Behind a belt-driven shaft, this part holds two slotted optical switches that mark the ends of a quarter turn. Seen from the front, with angles anticlockwise from the right, each switch has two M3 screws on a radial line, at radius 26 and 45 mm, nominally at 88° and 205.8°, and must be adjustable by 8° either way; three standoffs with M4 threads stand at radius 52.3, at 71.5°, −78° and 228°. Each switch trips on the leading edge of a flag that turns with the shaft: its tab, 17 mm wide, spans 27.8° and runs through the switches' forks, and its hub, 30 mm across, sits 7.5 mm behind the plate. The shaft is 14 mm thick where it passes, a spare belt 2.4 mm thick must come off over shaft and flag without moving the switches, and the motor's pulley, 20 mm across and 63.5 mm to the right, must stay reachable from behind. The switch leads, 2.6 mm thick, need two tie points; 200 are made a year.

All of this is outline and holes, which a laser cuts in one pass from 2 mm 5052 sheet.

Each switch gets two arc slots, 3.4 mm wide, at radius 26 and 45. They allow 9° either way and keep the switch on its radius while it moves.

The disc is 112 mm across, enough to leave 1.4 mm outside the standoff holes. It's cut off straight 20.5 mm right of the axis, so the motor's pulley is open from behind. A gate 36 mm wide runs from the shaft to that edge. It leaves 11 mm round the shaft and, seen from behind, 3 mm round the flag's hub, and a belt should come out through it with the plate in place.

Two small slots, 2 mm inside the rim and the straight edge, take cable ties.

The part in CadQuery (millimetres):

```python
"""Sensor plate."""

import math
import cadquery as cq

CLEARANCE = {3: 3.4, 4: 4.5, 5: 5.5}
PLATE_CORNER = 2
SWING = 90
STANDOFF_R = 52.3
STANDOFF_ANGLES = (71.5, -78, 228)
SENSOR_PLATE_D = 112
SENSOR_PLATE_T = 2
SENSOR_PLATE_EDGE = 20.5
BELT_GATE = 36  # open to the straight edge: the belt is changed through it and over the flag
TRIM_R, TRIM = 45, 9  # outer arc slot: radius, and degrees each way
RIM_TIE_ANGLE, EDGE_TIE_Z = 97, 37
TIE_SLOT_L, TIE_SLOT_W, TIE_WEB = 3.6, 1.6, 2  # under each of the two ties
SWITCH_HOLES = 19
FLAG_R = TRIM_R - SWITCH_HOLES / 2
FLAG_W = 17
FLAG_FACE = FLAG_R - 1.2  # the tab's inner face: its middle and its corners clear the fork alike
FLAG_ARC = 2 * math.degrees(math.atan(FLAG_W / 2 / FLAG_FACE))
FIRST_SWITCH = 88
SWITCH_ANGLES = (FIRST_SWITCH, FIRST_SWITCH + SWING + FLAG_ARC)


def polar(radius, angle):
    return radius * math.cos(math.radians(angle)), radius * math.sin(math.radians(angle))


def arc_slot(radius, angle, width):
    inner, outer = radius - width / 2, radius + width / 2
    start, end = angle - TRIM, angle + TRIM
    return (
        cq.Workplane("XY")
        .moveTo(*polar(outer, start))
        .threePointArc(polar(outer, angle), polar(outer, end))
        .tangentArcPoint(polar(inner, end), relative=False)
        .threePointArc(polar(inner, angle), polar(inner, start))
        .tangentArcPoint(polar(outer, start), relative=False)
        .close()
        .extrude(SENSOR_PLATE_T)
    )


STANDOFF_HOLES = [polar(STANDOFF_R, angle) for angle in STANDOFF_ANGLES]

edge_y = math.sqrt((SENSOR_PLATE_D / 2) ** 2 - SENSOR_PLATE_EDGE**2)

plate = (
    cq.Workplane("XY")
    .moveTo(SENSOR_PLATE_EDGE, BELT_GATE / 2)
    .lineTo(SENSOR_PLATE_EDGE, edge_y)
    .threePointArc((-SENSOR_PLATE_D / 2, 0), (SENSOR_PLATE_EDGE, -edge_y))
    .lineTo(SENSOR_PLATE_EDGE, -BELT_GATE / 2)
    .lineTo(0, -BELT_GATE / 2)
    .threePointArc((-BELT_GATE / 2, 0), (0, BELT_GATE / 2))
    .close()
    .extrude(SENSOR_PLATE_T)
    .edges("|Z")
    .edges(">X")
    .fillet(PLATE_CORNER)
)

plate = (
    plate.pushPoints([polar(SENSOR_PLATE_D / 2 - TIE_WEB - TIE_SLOT_W / 2, RIM_TIE_ANGLE)])
    .slot2D(TIE_SLOT_L, TIE_SLOT_W, RIM_TIE_ANGLE + 90)
    .cutThruAll()
    .pushPoints([(SENSOR_PLATE_EDGE - TIE_WEB - TIE_SLOT_W / 2, EDGE_TIE_Z)])
    .slot2D(TIE_SLOT_L, TIE_SLOT_W, 90)
    .cutThruAll()
    .pushPoints(STANDOFF_HOLES)
    .circle(CLEARANCE[4] / 2)
    .cutThruAll()
)

for angle in SWITCH_ANGLES:
    for radius in (TRIM_R, TRIM_R - SWITCH_HOLES):
        plate = plate.cut(arc_slot(radius, angle, CLEARANCE[3]))

result = plate
```
